The seat lines the bore of a DN100 water butterfly valve and makes it tight, both across the closed disc and against the pipe flanges.

All sizes are from the crossing of pipe axis and stem axis.
- Body: 50 mm wide; bore 118 mm over the middle 40 mm; a recess of 138 mm diameter, 5 mm deep, in each face.
- Pipe flanges: 52 mm apart before the bolts are tightened.
- Disc: spherical rim of radius 52.3 mm, 4.5 mm wide. It turns 90°, and its shut position can be set 5° either way.
- Disc hubs: flat ends 27.9 mm across, 50.4 mm from the centre, above and below.
- Stem: 17.95 mm diameter above the disc, 13.9 mm below.
- Water at 16 bar and up to 105 °C.
- Must be replaceable without tools that cut or glue.
- 3,000 a year.

Hot water and a part that must fold into its body point to EPDM, compression moulded in one piece.

The outside grips the body's 40 mm rib between two lips, so it needs no glue. Each lip is 6 mm thick in a 5 mm recess and stands 1 mm proud: it is the flange gasket too.

The bore is 102.6 mm, which squeezes the rubber 1.0 mm a side, 13% of its 7.7 mm wall. It stays straight for 28 mm. With the disc set 5° off, its rim shifts 4.6 mm along the pipe and still finds 0.8 mm of squeeze. Beyond the straight part the bore opens to 108 mm at the faces.

Round the stem, flats at least 29 mm across stand 49.2 mm from the centre, so the hubs press in 1.2 mm. The stem holes are 17.2 and 13.1 mm, about 0.8 mm under the stem, and grip it.

The part in OpenSCAD (millimetres):

```openscad
// Seat. Z runs along the pipe, and +Y points up the stem.

$fn = 180;

FACE_X = 26;
LIP_X = 20;
LIP_R = 69;
POCKET_R = 59;
SEAT_R = 51.3;
SEAT_MOUTH_R = 54;
SEAT_BAND = 14;
SEAT_FLAT = 49.2;
STEM_D = 18;
FOOT_D = 14;

ARC_STEPS = 8;

function xy(c) = [c[0], c[1]];
function unit(v) = v / norm(v);

// The arc that rounds corner p between its neighbours a and b.
function rounded(a, p, b, radius) =
    let (
        u = unit(a - p),
        w = unit(b - p),
        half = acos(u * w) / 2,
        centre = p + unit(u + w) * radius / sin(half),
        start = p + u * radius / tan(half) - centre,
        from = atan2(start[1], start[0]),
        sweep = sign(cross(w, u)) * (180 - 2 * half)
    )
    [for (i = [0:ARC_STEPS])
        let (t = from + sweep * i / ARC_STEPS)
        centre + radius * [cos(t), sin(t)]];

// Points from corners [u, v], or [u, v, radius] where they are rounded.
function outline(corners) =
    let (n = len(corners))
    [for (i = [0:n - 1])
        let (c = corners[i])
        each len(c) == 3
            ? rounded(xy(corners[(i + n - 1) % n]), xy(c), xy(corners[(i + 1) % n]), c[2])
            : [c]];

function both_sides(half) = concat(
    half,
    [for (i = [len(half) - 1:-1:0])
        let (c = half[i])
        len(c) == 3 ? [c[0], -c[1], c[2]] : [c[0], -c[1]]]
);

// Revolves corners [radius, height] about Z.
module turned(profile) {
    rotate_extrude() polygon(outline(profile));
}

module rod(d, z0, z1) {
    translate([0, 0, z0]) cylinder(h = z1 - z0, d = d);
}

// Turns Z to +Y.
module upright() {
    rotate([-90, 0, 0]) children();
}

module seat() {
    difference() {
        union() {
            turned(both_sides([
                [POCKET_R, LIP_X],
                [LIP_R, LIP_X],
                [LIP_R, FACE_X, 0.8],
                [SEAT_MOUTH_R, FACE_X, 1],
                [SEAT_R, SEAT_BAND]
            ]));
            for (side = [0, 1])  // flats that seal round the hubs
                mirror([0, side, 0])
                    upright()
                        translate([0, 0, SEAT_FLAT])
                            cylinder(h = 53 - SEAT_FLAT, r1 = 15.5, r2 = 19);
        }
        upright() rod(STEM_D - 0.8, 0, LIP_R);
        upright() rod(FOOT_D - 0.9, -LIP_R, 0);
    }
}

seat();
```
